A removable nozzle plugs into the underside of a bath spout, and this seal keeps water from escaping round it. The gland is round-ended, with straight sides 44 mm long. Across its middle, from side to side, the nozzle's root is 8.8 mm wide and the spout's port 12 mm wide. The groove is 2.7 mm high.

The seal slides up into the port with the nozzle, over a lead-in 0.9 mm deep at 30°. It should survive being taken out for descaling many times. Running pressure is low, but a blocked mouth brings 4 bar, with water at up to 70 °C that must remain fit to drink. Plan for 20,000 a year.

The gland leaves 1.6 mm between root and port. A round cord of 2 mm is squeezed there by 20%, enough to seal 4 bar without making the nozzle hard to pull. The cord's 3.1 mm² fills 73% of the 1.6 × 2.7 mm groove, so the rubber has room to spread.

EPDM suits hot drinking water. I mould the ring to the gland's own outline, 44 mm between the centres of its ends, so it lies relaxed along the straight sides. Its centre line is 10.4 mm wide, midway between root and port, and the cord overlaps each by 0.2 mm.

It is compression moulded, parted in the plane of the cord, so each half of the tool is a plain half-round groove.

CAD program (FreeCAD, mm):

```python
"""Outlet seal."""

import FreeCAD as App
import Part
from FreeCAD import Vector

PORT_L = 56
PORT_W = 12
CORD = 2
GLAND_DEPTH = 1.6
STRAIGHT = PORT_L - PORT_W  # between the centres of the insert's round ends

section = Part.Face(
    Part.Wire(
        Part.makeCircle(
            CORD / 2,
            Vector(-STRAIGHT / 2, (PORT_W - GLAND_DEPTH) / 2, 0),
            Vector(1, 0, 0),
        )
    )
)
side = section.extrude(Vector(STRAIGHT, 0, 0))
end = section.revolve(Vector(-STRAIGHT / 2, 0, 0), Vector(0, 0, 1), 180)

seal = side.multiFuse(
    [
        end,
        side.rotated(Vector(0, 0, 0), Vector(0, 0, 1), 180),
        end.rotated(Vector(0, 0, 0), Vector(0, 0, 1), 180),
    ]
)

result = seal
Part.show(result)
```
